A servo drives a 77-tooth AT3 wheel at 2.75:1 through a 32 mm wide belt, and needs its pulley. The motor gives up to 7.2 Nm and turns at 3000 rpm. Its plain shaft is 19 mm in diameter and stands 40 mm out of the mounting face, with an M5 thread in its end; a pilot rises 3 mm round it. The belt's middle runs 34.5 mm from that face. Two separate belt guides fit the pulley: an inner ring, 2 mm thick with a 24 mm hole, and an outer disc with a 13.9 mm pilot, 2 mm long, held by a screw into the shaft's end. A bought clamp collar, 24 mm bore and 12 mm long, goes behind the inner ring. The drive must have no play when it reverses. Make 500 a year.

At 2.75:1 the pulley has 28 teeth, and a 19 mm bore leaves only 2.5 mm under their gaps. The usual 2.8 mm deep keyway would cut through, so the pulley grips the plain shaft by friction, which also has no play.

It is turned from 6061-T6 toothed bar. Behind the 33 mm of teeth, a 24 mm sleeve carries the inner ring and the collar. A 1.5 mm slit right across it, 13.5 mm deep, lets the collar close it on the shaft. The grip should hold 30 Nm, an estimate to be tested, against the motor's 7.2.

The bore is 36 mm deep and stops on the shaft's end, which sets the belt's position. The shaft reaches 5.5 mm past the belt's middle. A 5.5 mm hole passes the end screw, and a 14 mm recess centres the outer disc. With that disc off, the belt slides on sideways. Sleeve and bore are cut in one chucking, so they run true.

The model, in build123d:

```python
"""Motor pulley. Its bore stops on the shaft's end.

The origin lies at the belt's middle, and Z points to the motor, whose mounting face is at z = 34.5.
"""

import math
from collections import namedtuple
from build123d import *

CLEAR = {3: 3.4, 4: 4.5, 5: 5.5, 6: 6.6}
LEAD_IN = 0.5
Profile = namedtuple("Profile", "name pitch cord back tip height floor depth")
AT3 = Profile("AT3", 3, 0.2, 0.8, 1.5, 1.1, 1.6, 1.15)
FLANK_ANGLE = 25
MOTOR_TEETH = 28
SHORT_FACE = 33
MOTOR_FLANGE = 32
SHORT_BELT_Y = -66.5


def pitch_r(teeth, kind):
    return teeth * kind.pitch / math.tau


def tip_r(teeth, kind):
    return pitch_r(teeth, kind) - kind.cord


DRIVE_Y = 40
PLATE_T = 8
NEAR_Y = PLATE_T - DRIVE_Y
STEP_BACK = 0.5  # the recess is this much deeper than the outer disc's pilot, and the slit ends this far short of the teeth
MOTOR_SHAFT_D = 19
MOTOR_SHAFT_L = 40
HUB_SLEEVE_D = 24
HUB_SLIT_W = 1.5
RING_T = 2
CLAMP_COLLAR_L = 12
HUB_END_Z, SHAFT_END_Z = SHORT_FACE / 2 + RING_T + CLAMP_COLLAR_L, NEAR_Y - MOTOR_SHAFT_L - SHORT_BELT_Y
END_PILOT_D = 14
END_PILOT_L = 2
LOW = (Align.CENTER, Align.CENTER, Align.MIN)
HIGH = (Align.CENTER, Align.CENTER, Align.MAX)


def outline(corners):
    """A face through corners (u, v) or (u, v, radius)."""
    with BuildSketch() as sketch:
        with BuildLine():
            Polyline(*[c[:2] for c in corners], close=True)
        make_face()
        for u, v, radius in (c for c in corners if len(c) == 3):
            fillet(sketch.vertices().sort_by_distance((u, v, 0))[0], radius)
    return sketch.sketch


def turned(corners):
    """A solid of revolution about Z from corners (radius, z)."""
    with BuildPart() as part:
        revolve(Plane.XZ * outline(corners), Axis.Z)
    return part.part


def gap(kind, back):
    """A tooth gap that reaches from back, outside the line u = 0, to its floor inside it."""
    mouth = kind.floor / 2 + (kind.depth + back) * math.tan(math.radians(FLANK_ANGLE))
    return outline([(-kind.depth, -kind.floor / 2), (back, -mouth), (back, mouth), (-kind.depth, kind.floor / 2)])


def pulley_bar(teeth, kind):
    """The section of toothed pulley bar; a tooth lies on +X."""
    with BuildSketch() as sketch:
        Circle(tip_r(teeth, kind))
        with PolarLocations(tip_r(teeth, kind), teeth, start_angle=180 / teeth):
            add(gap(kind, 0.1), mode=Mode.SUBTRACT)
    return sketch.sketch


r, face = MOTOR_SHAFT_D / 2, SHORT_FACE / 2
with BuildPart() as part:
    extrude(pulley_bar(MOTOR_TEETH, AT3), face, both=True)
    Cylinder(HUB_SLEEVE_D / 2, HUB_END_Z, align=LOW)
    chamfer(part.edges().sort_by(Axis.Z)[-1], LEAD_IN)
    add(turned([(0, SHAFT_END_Z), (r, SHAFT_END_Z), (r, HUB_END_Z - LEAD_IN), (r + LEAD_IN, HUB_END_Z), (0, HUB_END_Z)]), mode=Mode.SUBTRACT)
    Hole(CLEAR[5] / 2)
    with Locations((0, 0, -face)):
        Cylinder(END_PILOT_D / 2, END_PILOT_L + STEP_BACK, align=LOW, mode=Mode.SUBTRACT)
    with Locations((0, 0, HUB_END_Z)):
        Box(MOTOR_FLANGE, HUB_SLIT_W, CLAMP_COLLAR_L + RING_T - STEP_BACK, align=HIGH, mode=Mode.SUBTRACT)

result = part.part
```
